A rotary vacuum seal sits in a non-magnetic liner of 32 mm bore, which stands on the floor of a pocket in a magnetic steel shaft. This part closes the liner's lower end and carries the seal on that floor, which has a 28 mm bore; a 20 mm shaft turns through both. The seal's lower pole ring rests on the part only with its rim, between 28.4 and 32 mm across. The magnet's flux has to cross to the 20 mm shaft, so the pole ring needs at least 2.5 mm of distance from the pocket's floor. The load is a light bearing preload, and the part must stay in the liner by itself while the unit is handled. 300 are needed a year.

The part has to be a support for the pole ring and a gap for its flux. I turn it from 303 stainless, which hardly carries flux, as a plain ring.

- **Thickness 3 mm.** It keeps the pole ring clear of the magnetic floor by more than the 2.5 mm asked.
- **Bore 28 mm.** It matches the bore in the floor below. Inside its chamfer the flat face begins at 28.6 mm, so it carries nearly the whole rim of the pole ring. The turning shaft keeps 4 mm of room all round.
- **Outside 32.02 mm.** The 0.02 mm of interference in the 32 mm liner holds the ring while the finished seal is turned over and lowered in. No screw or clip is needed.
- **Edges.** All four have a 0.3 mm chamfer, which starts the ring squarely in the liner. Both faces are alike, so it can't go in the wrong way round.

The part in build123d (millimetres):

```python
"""Seal spacer."""

from build123d import *

PRESS = 0.02
MIDDLE_BORE = 28
INNER_BEARING = (20, 32, 7)
SEAL_SPACER_T = 3


def section(points):
    """Half a section through a round piece: (radius, height), and a chamfer as a third number."""
    corners = []
    for k, (r, z, *cut) in enumerate(points):
        here = Vector(r, z)
        corners += [here + (Vector(*points[n % len(points)][:2]) - here).normalized() * cut[0] for n in (k - 1, k + 1)] if cut else [here]
    with BuildSketch(Plane.XZ) as half:
        Polygon(*corners, align=None)
    return half.sketch


def turn(points, mode=Mode.ADD):
    revolve(section(points), Axis.Z, mode=mode)


inside = MIDDLE_BORE
outside = INNER_BEARING[1] + PRESS
width = SEAL_SPACER_T
edge = 0.3

with BuildPart() as piece:
    turn([(d / 2, z, edge) if edge else (d / 2, z) for d, z in ((inside, 0), (outside, 0), (outside, width), (inside, width))])

result = piece.part
```
